This part closes one end of a transformer tank's floor tray and lets the drain pipe out. There is one in each transformer, 300 a year.

Heights are from the tray floor's upper face, widths from the centre line.
- Tray: 4 mm sheet, 602 wide inside, 5 mm inside radii along the floor, sides 156 high.
- End fin wall: 1.5 mm sheet, lapping the outer face from 146 upward over ±290. Beside it, two 3 mm pans butt against the same strip.
- Girth bar: bears on the outer face from 119 to 131.
- Drain pipe: 48.3 outside, on the centre line at 81.

The oil presses with up to 50 kPa, and the fin wall pushes outward with 25 N/mm at 146. All edges must be oil-tight, with oil up to 100 °C. Our welders join fin sheet to nothing over three times its thickness.

The plate has to fill the tray's end, carry the fin wall's lower edge and pass one pipe. It is flat, so it is laser-cut from S235 and needs no folding.

Thickness is bounded from both sides. The fin wall's thrust acts 15 mm above the girth bar and bends the plate there to 25 × 15 × 6 / 4² = 141 MPa. With 3 mm it would be 250 MPa, over the steel's 235. More than 4.5 mm is ruled out by the 1.5 mm fin sheet. So it is 4 mm, like the tray.

Below the girth bar the oil pressure matters less: 0.05 × 119² / (2 × 4²) = 22 MPa.

The outline is 601.7 × 156, which leaves 0.3 mm in all to drop it between the tray's sides. Its two lower corners are rounded to 5 mm to follow the folds. The pipe's hole is 49.3, which is 1 mm over size. With only 0.3 mm, as on the outline, it would be 48.6, which is too little: 48.3 pipe is supplied to ±0.5 mm, and one of 48.8 would not go in by 0.2 mm. In the 49.3 hole the largest pipe slides in with 0.5 mm to spare, and the smallest leaves 0.75 mm a side, which the weld still bridges. The flange on the pipe's outer end has a bore of 48.6; its designer is asked to open that to 49.3 too.

CAD program (build123d, mm):

```python
"""Drain end."""

from build123d import *

WELD_PLAY = 0.3  # the plate is so much narrower than the tray that it is welded into
PIPE_PLAY = 1  # the hole is so much wider than its pipe, which may be 0.5 mm over size
SKID_H = 120
TANK_Y = 305
TRAY_T, TRAY_R = 4, 5  # what a fin wall is welded to is at most three times as thick as its sheet
FLOOR_Z = SKID_H + TRAY_T
FIN_Z0 = 280
DRAIN_Z = 205
DRAIN_D = 48.3
hole = DRAIN_D
z = DRAIN_Z

with BuildPart() as p:
    with BuildSketch(Plane.YZ) as s:
        Rectangle(2 * (TANK_Y - TRAY_T) - WELD_PLAY, FIN_Z0 - FLOOR_Z, align=(Align.CENTER, Align.MIN))
        fillet(s.vertices().group_by(Axis.Y)[0], TRAY_R)
        with Locations((0, z - FLOOR_Z)):
            Circle((hole + PIPE_PLAY) / 2, mode=Mode.SUBTRACT)
    extrude(amount=TRAY_T)

result = p.part
```
